Each side of a robot's forearm has a belt drive on a flat cheek, which needs a lid against welding spatter, fume and knocks; that makes 300 a year. Take the front pulley's axis as zero, with x running back along the arm. A round housing, 94 mm across and 4 mm high, surrounds that axis, and the highest screw head stands 25.2 mm above the cheek. The motor's plate, up to 80 × 54 mm with 12 mm corners, is centred at x = 234 on one side and at x = 149 on the other. M5 threads wait at x = 62, ±41 mm; 190, ±35; and 284, ±19. The forearm's outline is rounded to a 55 mm radius in front and is 44 mm to each side of the middle line at x = 245; its long edges are rounded too, so the flat cheek is about 52.5 mm to each side at x = 0 and 42 mm at x = 245. The joint will be sealed with liquid gasket.

The cheek's threads lie symmetrically about the middle line, so a cover that is symmetric too fits both sides, and one pattern makes all 300. Sand-cast A356 gives a closed, stiff shell without a die.

The outline follows the belt: a 52.5 mm radius in front and 40 mm at the rear, 258 mm apart, joined by tangents. With a 3.5 mm wall it clears the front housing by about 2 mm. It is 31 mm high, so the room inside is 27.5 mm and the highest screw head has 2.3 mm to spare. Sides tapered by 2° and a crown rounded to 17 mm let the pattern draw and the metal flow.

Solid posts stand inside at the six screws. From above, 10 mm wells are milled into them, down to 4 mm over the joint, so short M5 screws do and their heads lie sunk. The rim is milled flat for the gasket.

The model, in FreeCAD:

```python
"""Side cover. The joint is at z = 0 and the crown above it; x runs forward from the front pulley's axis, so the brief's x are negative here."""

import math

import FreeCAD as App
import Part
from FreeCAD import Vector

STOCK = 3
CLEARANCE = {3: 3.4, 4: 4.5, 5: 5.5, 6: 6.6, 8: 9, 10: 11, 12: 13.5, 16: 18}
COVER_R, COVER_REAR_R, COVER_REAR_X, COVER_HEIGHT, COVER_WALL, COVER_SEAT = 52.5, 40, -258, 31, 3.5, 4
COVER_SCREWS = [(x, side * z) for x, z in ((-62, 41), (-190, 35), (-284, 19)) for side in (1, -1)]


def polar(r, angle):
    return r * math.cos(math.radians(angle)), r * math.sin(math.radians(angle))


def outline(front, rear, z):
    """Two arcs about the pulley axes, joined by their common tangents."""
    touch = 90 + math.degrees(math.asin((rear - front) / COVER_REAR_X))
    a = Vector(*polar(front, touch), z)
    b = Vector(*polar(rear, touch), z) + Vector(COVER_REAR_X, 0, 0)
    a_low, b_low = Vector(a.x, -a.y, z), Vector(b.x, -b.y, z)
    return Part.Wire([
        Part.Arc(a_low, Vector(front, 0, z), a).toShape(),
        Part.LineSegment(a, b).toShape(),
        Part.Arc(b, Vector(COVER_REAR_X - rear, 0, z), b_low).toShape(),
        Part.LineSegment(b_low, a_low).toShape(),
    ])


def cover_shell(wall, start):
    """The side cover's crown, or with a wall the room under it."""
    front, rear = COVER_R - wall, COVER_REAR_R - wall
    top = COVER_HEIGHT - wall
    draft = (top - start) * math.tan(math.radians(2))
    shell = Part.makeLoft([outline(front, rear, start), outline(front - draft, rear - draft, top)], True, True)
    rim = [e for e in shell.Edges if e.CenterOfMass.z > top - 0.01]
    return shell.makeFillet(17 - wall, rim)


def side_cover_skin():
    room = cover_shell(COVER_WALL, -2)
    for x, y in COVER_SCREWS:
        room = room.cut(Part.makeCone(8.2, 9.2, COVER_HEIGHT + 3, Vector(x, y, -3)))
    return cover_shell(0, -2).cut(room)


cover = side_cover_skin()

# joint face
length, width = 370, 2 * COVER_R + 12
cover = cover.cut(Part.makeBox(length, width, STOCK + 1, Vector(-123 - length / 2, -width / 2, -STOCK - 1)))

# screw holes and the seats for their heads
for x, y in COVER_SCREWS:
    cover = cover.cut(Part.makeCylinder(CLEARANCE[5] / 2, COVER_SEAT + 2, Vector(x, y, -1)))
    cover = cover.cut(Part.makeCylinder(10 / 2, COVER_HEIGHT - COVER_SEAT, Vector(x, y, COVER_SEAT)))

result = cover.removeSplitter()
Part.show(result)
```
